Design the left wall of an engine hood on a small construction machine. Datum: its front lower corner, with x rearward and y up, in mm.

- It stands on the tub's flat top, from x = 0 to 463, with a 5 mm foot strip along its inside. Behind that the tub's corner is cut off, and the wall runs on over the gap to the door.
- The front wall, 2.5 mm sheet, leans back from (0, 0) to (225, 786). It has three tabs along that edge, 154 to 254, 405 to 582 and 675 to 783 from the corner.
- The console's top face slopes from (228, 781) to (533, 696).
- The rear door closes at x = 533 and hangs on this wall's rear edge, on hinges at y = 56 and 497.

Cool air must enter low down through at least 200 cm². Rain, vibration and knocks are normal. Forty a year.

The neighbours give four straight edges, so this is one flat piece of 2.5 mm S235, laser-cut, with no bends. The front wall, console and foot stiffen it once they are welded in.

The rear edge is 724 mm high. The top edge runs parallel to the console and about 27 mm above it, so the console meets the wall's inner face and can be fillet-welded there.

The front edge has three notches, 3.5 mm deep and 0.4 mm longer than the tabs. They set the front wall's height and angle without a jig.

Air enters by eight slots, 24 mm high, in four rows 60 mm apart. Four are 110 mm long and four 143, which makes about 242 cm². The 36 mm strips between the rows keep the sheet stiff, and the slots' corners have a 4 mm radius.

CAD program (build123d, mm):

```python
"""Hood side. The brief's datum, the front lower corner, lies at x = 937, y = 524 here; the inner face is on z = 0."""

import math
from build123d import *

TOP_Z = 524
TAIL_Y = 1470
HOOD_T = 2.5
HOOD_FRONT = 937
HOOD_PEAK = (1168, 1332)
HOOD_BACK_Z = 1248
HOOD_LEAN = math.degrees(math.atan2(HOOD_PEAK[0] - HOOD_FRONT, HOOD_PEAK[1] - TOP_Z))
HOOD_TABS = [(154, 254), (405, 582), (675, 783)]  # up the front edge
VENT_SPANS, VENT_Z, VENT_H = [(1157, 1267), (1285, 1428)], (570, 630, 690, 750), 24


def heading(angle):
    return Vector(math.cos(math.radians(angle)), math.sin(math.radians(angle)))


def along(point, angle, far, aside=0):
    """The point so far from another at an angle, and so far to the left of that line."""
    p = Vector(*point) + heading(angle) * far + heading(angle + 90) * aside
    return p.X, p.Y


def outline(points, mode=Mode.ADD):
    """A polygon in the current sketch, whichever way round its corners are listed."""
    turn = sum(a[0] * b[1] - b[0] * a[1] for a, b in zip(points, points[1:] + points[:1]))
    Polygon(*(points if turn > 0 else points[::-1]), align=None, mode=mode)


vent_spans = VENT_SPANS

foot, up = (HOOD_FRONT, TOP_Z), 90 - HOOD_LEAN
with BuildPart() as side:
    with BuildSketch():
        outline([foot, (TAIL_Y, TOP_Z), (TAIL_Y, HOOD_BACK_Z), HOOD_PEAK])
        for a, b in HOOD_TABS:
            outline([along(foot, up, s, n) for s, n in ((a - 0.2, 1), (a - 0.2, -HOOD_T - 1), (b + 0.2, -HOOD_T - 1), (b + 0.2, 1))], Mode.SUBTRACT)
        for a, b in vent_spans:
            with Locations(*[((a + b) / 2, z) for z in VENT_Z]):
                RectangleRounded(b - a, VENT_H, 4, mode=Mode.SUBTRACT)
    extrude(amount=HOOD_T)

result = side.part
```
